Please design the corner piece that joins a robot's plywood deck to its upright side plate. Four go into each robot, 12,000 a year.

Take the corner where the deck's underside, carried on outward, meets the side plate's inner face as datum. The deck itself ends 3.5 mm short of the plate. Both sheets are 3 mm thick.

- Deck: two 2.9 x 9.5 tapping screws from above, 9 mm in from the side plate and 15 mm apart.
- Side plate: two of the same screws from outside, 6 mm below the deck and 15 mm apart, in line with the deck's pair.
- Room: a bearing flange lies against the plate 9.75 mm below the deck, and a motor strap 9.2 mm below it, from 9.2 to 14.6 mm inboard.

A thumb on the batteries can press one bracket down with 60 N, while the wheel pushes up with 40 N, 29 mm outside the corner. Nuts would be out of reach once the robot is built.

With no access for nuts, the screws must cut their threads in the bracket itself. ABS takes a tapping screw well, and 12,000 a year justifies a mould.

The bracket is an angle 28 mm long with 2 mm legs, reaching 14 mm in from the plate, 10.5 mm of it under the deck, and 9.5 mm down the plate, just above the bearing flange. Two bosses 5.8 mm wide run from leg to leg. Each takes one deck screw and one side screw in 2.3 mm pilots, 7 mm deep. A screw enters 6.5 mm after the plywood, and the two pilots stay 0.85 mm apart. The bosses end 8.9 mm down, clear of the strap.

The wheel's 40 N tilts the plate's lower part outward, and the side screws hold it against the bracket's top edge, 6 mm above them: 40 x 29 / 6 = 193 N, or 97 N each. The same tilt pulls the deck screws with about 120 N each. Pockets from above core out the bosses, to limit sink marks.

The model, in CadQuery:

```python
"""Angle bracket. The corner between deck and side plate lies along y; the legs point to -x and -z."""

import math
import cadquery as cq

PLY = 3
DECK_TOP = 53
DECK_UNDER = DECK_TOP - PLY
SIDE_IN = 43.5
BRACKET_L = 28
BRACKET_PITCH = 15
BRACKET_T, BRACKET_REACH, BRACKET_DROP, BRACKET_DRAFT = 2, 14, 9.5, 0.6
BOSS_D, BOSS_PILOT, BOSS_DEEP, BOSS_LEAD_IN = 5.8, 2.3, 7, 0.4  # for ISO 7049 tapping screws 2.9 x 9.5
BOSS_POCKET = (3, 2.6, 3)  # cores the boss out under the deck
BRACKET_SCREW_X = 34.5
BRACKET_SCREW_Z = DECK_UNDER - 6

lean = math.tan(math.radians(BRACKET_DRAFT))
deck_hole, side_hole = BRACKET_SCREW_X - SIDE_IN, BRACKET_SCREW_Z - DECK_UNDER
rows = [(0, k * BRACKET_PITCH / 2, 0) for k in (-1, 1)]

boss = (
    cq.Workplane("XY")
    .moveTo(-BRACKET_T / 2, -BOSS_D / 2)
    .lineTo(deck_hole, -BOSS_D / 2)
    .threePointArc((deck_hole - BOSS_D / 2, 0), (deck_hole, BOSS_D / 2))
    .lineTo(-BRACKET_T / 2, BOSS_D / 2)
    .close()
    .extrude(side_hole - BOSS_D / 2, taper=BRACKET_DRAFT)
    .faces("<Z").edges("not >X").fillet(1)
)

pilot = (
    cq.Workplane("XZ")
    .polyline([(0, 0), (BOSS_PILOT / 2 + BOSS_LEAD_IN, 0), (BOSS_PILOT / 2, -BOSS_LEAD_IN),
               (BOSS_PILOT / 2, -BOSS_DEEP), (0, -BOSS_DEEP)])
    .close()
    .revolve(360, (0, 0, 0), (0, 1, 0))
)
deck_pilot = pilot.translate((deck_hole, 0, 0))
side_pilot = pilot.rotate((0, 0, 0), (0, 1, 0), 90).translate((0, 0, side_hole))

pocket = (
    cq.Workplane("XY", origin=(deck_hole / 2 - 0.3, 0, 0))
    .placeSketch(cq.Sketch().rect(*BOSS_POCKET[:2]).vertices().fillet(0.6))
    .extrude(-BOSS_POCKET[2], taper=2)
)

bracket = (
    cq.Workplane("XZ", origin=(0, BRACKET_L / 2, 0))
    .polyline([(0, 0), (-BRACKET_REACH, 0), (-BRACKET_REACH + 0.1, -BRACKET_T), (-BRACKET_T, -BRACKET_T),
               (-BRACKET_T + (BRACKET_DROP - BRACKET_T) * lean, -BRACKET_DROP), (0, -BRACKET_DROP)])
    .close()
    .extrude(BRACKET_L)
    .edges(cq.selectors.NearestToPointSelector((-BRACKET_T, 0, -BRACKET_T)))
    .fillet(0.6)
)
foot = BRACKET_L / 2 - BRACKET_DROP / math.tan(math.radians(89))
ends = (
    cq.Workplane("YZ")
    .polyline([(-BRACKET_L / 2, 0), (-foot, -BRACKET_DROP), (foot, -BRACKET_DROP), (BRACKET_L / 2, 0)])
    .close()
    .extrude(-BRACKET_REACH)
)
bracket = bracket.intersect(ends)

# two bosses, in each of which a deck screw and a side screw cut their threads
for row in rows:
    bracket = bracket.union(boss.translate(row))
    for tool in (deck_pilot, side_pilot, pocket):
        bracket = bracket.cut(tool.translate(row))

result = bracket
```
